The knife frame of a kitchen machine is lifted out for washing and dropped back by people who can't see where it lands. Posts on the side walls must catch it and place it.

- Datum: the wall's inner face. The wall is 2 mm thick, with a 7.1 mm hole for each post and access for an M5 × 6 screw from behind.
- The frame's end plate occupies 16 to 18 mm from the wall. It has a downward-open fork 8.4 mm wide.
- The frame may arrive a few millimetres too far to one side. When seated, it should have about 0.4 mm of sideways play at each wall.
- Each post takes up to 30 N across its axis, plus knocks.
- Wet food area, four posts per machine, 6,000 a year.

Strength is easy at 30 N; finding the place blind is the real task. So the post is a pin with a cone behind it.

The foot is 16 mm across and ends 15.6 mm from the wall, which gives the plate its 0.4 mm of play. The foot's rim is bevelled by 3 mm. A plate that comes down too near the wall meets this cone and is led inward onto the pin.

The pin is 8 mm across, 0.4 mm less than the fork, and 6 mm long. It reaches 21.6 mm from the wall, 3.6 mm past the plate. Its tip has a 1 mm chamfer.

At the wall end a 7 mm pilot fits the hole and fixes the position, so the screw needn't. It is 1.7 mm long, shorter than the wall is thick, so the screw clamps the wall. The thread is M5, 8 mm deep.

Stainless 303 suits the wet area and turns easily. Pin and cone are turned together, then the pilot from the other end.

The model, in build123d:

```python
"""Pin post. It stands on the wall at z = 0; its cone leads the frame's plate in."""

from build123d import *

LOW = (Align.CENTER, Align.CENTER, Align.MIN)
HIGH = (Align.CENTER, Align.CENTER, Align.MAX)
PITCH = {3: 0.5, 4: 0.7, 5: 0.8, 6: 1}  # metric coarse threads
BAY = 150  # half the width of the bay
Z = Vector(0, 0, 1)
PLATE_X, PLATE_T = 132, 2
POST_THREAD = 5
POST_THREAD_L = 8
PILOT_D = 7
PILOT_L = 1.7
PIN_FOOT_D = 16
PIN_CONE = 3
PIN_D = 8
PIN_L = 6
PIN_CHAMFER = 1
FRAME_PLAY = 0.4


def facing(point, way, x_dir=None):
    """The place of a part whose z points that way."""
    return Location(Plane(origin=point, z_dir=way, x_dir=x_dir))


def tapped_hole(d, length):
    """A blind thread at the builder's locations, with the drilled hole under it."""
    Cylinder(d / 2, length, align=HIGH, mode=Mode.SUBTRACT)
    Cylinder((d - PITCH[d]) / 2, length + 3 * PITCH[d], align=HIGH, mode=Mode.SUBTRACT)


PIN_SHOULDER = BAY - PLATE_X - PLATE_T - FRAME_PLAY

with BuildPart() as post:
    Cylinder(PIN_FOOT_D / 2, PIN_SHOULDER, align=LOW)
    chamfer(post.edges().sort_by(Axis.Z)[-1], PIN_CONE)
    Cylinder(PIN_D / 2, PIN_SHOULDER + PIN_L, align=LOW)
    chamfer(post.edges().sort_by(Axis.Z)[-1], PIN_CHAMFER)
    Cylinder(PILOT_D / 2, PILOT_L, align=HIGH)
    with Locations(facing((0, 0, -PILOT_L), -Z)):
        tapped_hole(POST_THREAD, POST_THREAD_L)

result = post.part
```
